- One side of a wardrobe drawer. It joins front to back, holds the bottom, and slides on its lower edge.
- Datum: the lower edge. The drawer is 216 high.
- Front and back stand 415 apart, inside to inside. Each has six sockets at 36 pitch, the first centred 18 up. They are 10 deep, 24 wide at the foot, and narrow towards the mouth at 14° a side. They reach 12 in from the drawer's outer face at the foot, with inner corners rounded to 6.
- The bottom is a 6 mm sheet, centred about 18 up, that needs 5.5 of hold.
- Slide tape, 0.5 thick, will wrap the lower edge and 15 up the outside.
- Loads: 10 kg in the drawer; an estimated 400 N along the side when the drawer hits its stop.
- 3200 pieces a year.

The tape does the rubbing and the side is hardly seen, so pine will do, glued up from narrow boards. At 12 thick it fills the sockets' reach and leaves 6 behind the bottom's groove.

The tails are made with the same cutter as the sockets, with the board stood on end. They are 10 long, 23.8 wide at the tip and 18.8 at the root, 0.2 under the socket for glue, with rounded inner corners to match. Their flare locks the drawer against the pull of the stop: 400 N over six roots of about 170 mm² is 0.4 MPa.

The groove is 6.6 wide and 6 deep, and runs straight out through the lowest tail at each end. One pass cuts it, and the front and back hide where it comes out.

The long edges are rounded to 1.5, so the tape can wrap the lower one without a sharp fold.

The model, in CadQuery:

```python
"""Drawer side. The origin is in the middle of the outer face, so the lower edge lies at z = -108."""

import cadquery as cq

LEG_H = 385
EASE = 1.5  # radius on long edges
PLY = 6
FIT = 0.2
PLY_PLAY = 0.6
GROOVE, PLY_GROOVE = 6, PLY + PLY_PLAY  # depth and width
UNDER = 82  # clear above the floor
LOWER_H = 50
UPPER_H = 33
GLIDE_T = 0.5
SILL, LINTEL = UNDER + LOWER_H, LEG_H - UPPER_H
HEADROOM = 3.5  # over the oak front, which swells upward from the runners
DRAWER_H = LINTEL - SILL - GLIDE_T - HEADROOM
DRAWER_L = 450
FRONT_T, BACK_T, SIDE_T = 20, 15, 12
TAILS, TAIL_W, TAIL_L, TAIL_ANGLE, SOCKET_R = 6, 24, 10, 14, 6
INSIDE_L, TAIL_PITCH = DRAWER_L - FRONT_T - BACK_T, DRAWER_H / TAILS
TAILS_Z = [TAIL_PITCH * (i - (TAILS - 1) / 2) for i in range(TAILS)]

board = (
    cq.Workplane("XY")
    .box(SIDE_T, INSIDE_L, DRAWER_H, centered=(False, True, True))
    .edges("|Y")
    .fillet(EASE)
)

# Tails narrow from the end of the piece towards the board; only their half at x > 0 stays
tail_outlines = (
    cq.Sketch()
    .push([(z, 0) for z in TAILS_Z])
    .rect(TAIL_W - FIT, 2 * SIDE_T - FIT)
    .reset()
    .vertices()
    .fillet(SOCKET_R - FIT / 2)
)
tails = (
    cq.Workplane("ZX", origin=(0, -(INSIDE_L / 2 + TAIL_L), 0))
    .placeSketch(tail_outlines)
    .extrude(TAIL_L, taper=TAIL_ANGLE)
    .intersect(cq.Workplane("XY").box(SIDE_T, DRAWER_L, DRAWER_H, centered=(False, True, True)))
)

# The groove runs out at both ends
groove = cq.Workplane("XY", origin=(SIDE_T, 0, TAILS_Z[0])).box(2 * GROOVE, DRAWER_L, PLY_GROOVE)

result = board.union(tails).union(tails.mirror("XZ")).cut(groove)
```
